We need the plate that stays on the shop floor under each column of an elevated robot track. It is levelled, grouted and anchored first; the column is then set down on it.

Datum is the column's axis, x along the track.
- Column foot: 490 mm in x by 530 mm in y, with eight M20 bolts at x −210, 0, 210 and y −225, 0, 225 (none in the centre). They reach 25 mm below the foot.
- Floor: concrete that takes M20 anchors. Their nuts must be reachable with the column standing.
- Brace feet begin 770 mm from the axis in +x and +y.

Worst load is 30 kN down with 8 kN m tipping about x. Coolant gets on the floor. 160 a year.

The plate has to hold the column's bolts and spread its tipping moment to the floor. S235 plate, plasma-cut, drilled in a jig and painted, does both; nothing needs machining.

It is 600 × 720 × 30 mm. The thickness comes from the thread: the bolts reach in 25 mm, 1.25 times their diameter, and 5 mm remains. The eight M20 threads go right through, and left open they would let grout rise and block the bolts. So the plate is delivered with a greased M20 × 30 set screw in each, flush with the underside. The set screws are taken out once the grout has set, and the threads are cleaned of grease, because the column's bolts are set with threadlocker.

Four 24.5 mm anchor holes lie at x ±245, y ±310. That is 45 mm outside the column foot's edge, so a socket fits over each nut. Two anchors then pull 8/0.62 = 13 kN. The foot's outer bolts hold against them, 85 mm further in. Over that lever and the 540 mm of width that three bolt holes leave, this bends the plate to about 14 MPa, so strength doesn't set the thickness.

The corners are cut off by 45 mm, which leaves 30 mm of steel beside each anchor hole.

The model, in CadQuery:

```python
"""Sole plate."""

import cadquery as cq

SOLE = (600, 720, 30)
FOOT_BOLTS = [(x, y) for x in (-210, 0, 210) for y in (-225, 0, 225) if x or y]  # M20 threads; set screws M20x30 keep the grout out

plate = (
    cq.Workplane("XY")
    .box(*SOLE, centered=(True, True, False))
    .edges("|Z")
    .chamfer(45)
    .faces(">Z")
    .workplane(origin=(0, 0, 0))
    .pushPoints(FOOT_BOLTS)
    .hole(20)
    .faces(">Z")
    .workplane(origin=(0, 0, 0))
    .rarray(SOLE[0] - 110, SOLE[1] - 100, 2, 2)
    .hole(24.5)
)

result = plate
```
